Mecanum wheels roll on small free rollers. This is the hard middle of one roller, between its steel pin and its soft tread.

- Pin: 2 mm stainless wire, fixed, running right through.
- The roller turns between two plastic faces 28 mm apart, square to the pin. Only this part may rub on them.
- The tread is a barrel bonded round it: 27 mm long, 12 mm across in the middle, 8.6 mm at its ends. It needs at least 1.5 mm of thickness, edge rounding aside.
- Normal load 2.5 N at up to 1,100 rpm; 84 N standing, when a child leans on the robot.
- Dusty classroom floors, no greasing.
- 72,000 a year.

It is a plain bearing that is never greased, so I choose PA6 running on the steel pin. At 72,000 a year it is injection moulded, bore included, with no drilling afterwards.

The bore is 2.2 mm and straight only over the middle 5.6 mm. From there it opens to about 2.4 mm at the ends, so a core pin from each side can draw. With the load in the middle the straight part carries it: 2.5 / (2 x 5.6) = 0.2 MPa rolling, and 7.5 MPa under the 84 N. Loaded near an end, the core tips onto the end of its bore; wear there must be tested. A small cone at each end helps the pin in.

The length is 27.4 mm, which leaves 0.6 mm of end play and puts the nylon 0.2 mm proud of the tread at each end, so the soft material stays off the side faces.

Outside it tapers from 6.6 mm in the middle to 5.4 mm at the ends. That follows the barrel, leaves the tread 1.6 mm at its ends before their edges are rounded, and lets the core draw from a mould parted at its middle.

The model, in FreeCAD:

```python
"""Roller core."""

import math
import FreeCAD as App
import Part
from FreeCAD import Vector

CORE_L, CORE_D, CORE_END_D = 27.4, 6.6, 5.4
CORE_BORE, CORE_LAND = 2.2, 5.6


def post(d, tip, root, draft):
    """A round boss or core pin, d across at its tip and growing toward its root."""
    wide = d + 2 * abs(root - tip) * math.tan(math.radians(draft))
    return Part.makeCone(d / 2, wide / 2, abs(root - tip), Vector(0, 0, tip), Vector(0, 0, root - tip))


def core_outside():
    upper, lower = [
        Part.makeCone(CORE_D / 2, CORE_END_D / 2, CORE_L / 2, Vector(0, 0, 0), Vector(0, 0, way))
        for way in (1, -1)
    ]
    return upper.fuse(lower).removeSplitter()


# straight in the middle, drafted toward each end
core = core_outside().cut(Part.makeCylinder(CORE_BORE / 2, CORE_LAND, Vector(0, 0, -CORE_LAND / 2)))
for way in (1, -1):
    end = way * CORE_L / 2
    core = core.cut(post(CORE_BORE, way * CORE_LAND / 2, end, 0.55))
    core = core.cut(post(CORE_BORE, end - way * 0.4, end, 45))

result = core.removeSplitter()
Part.show(result)
```
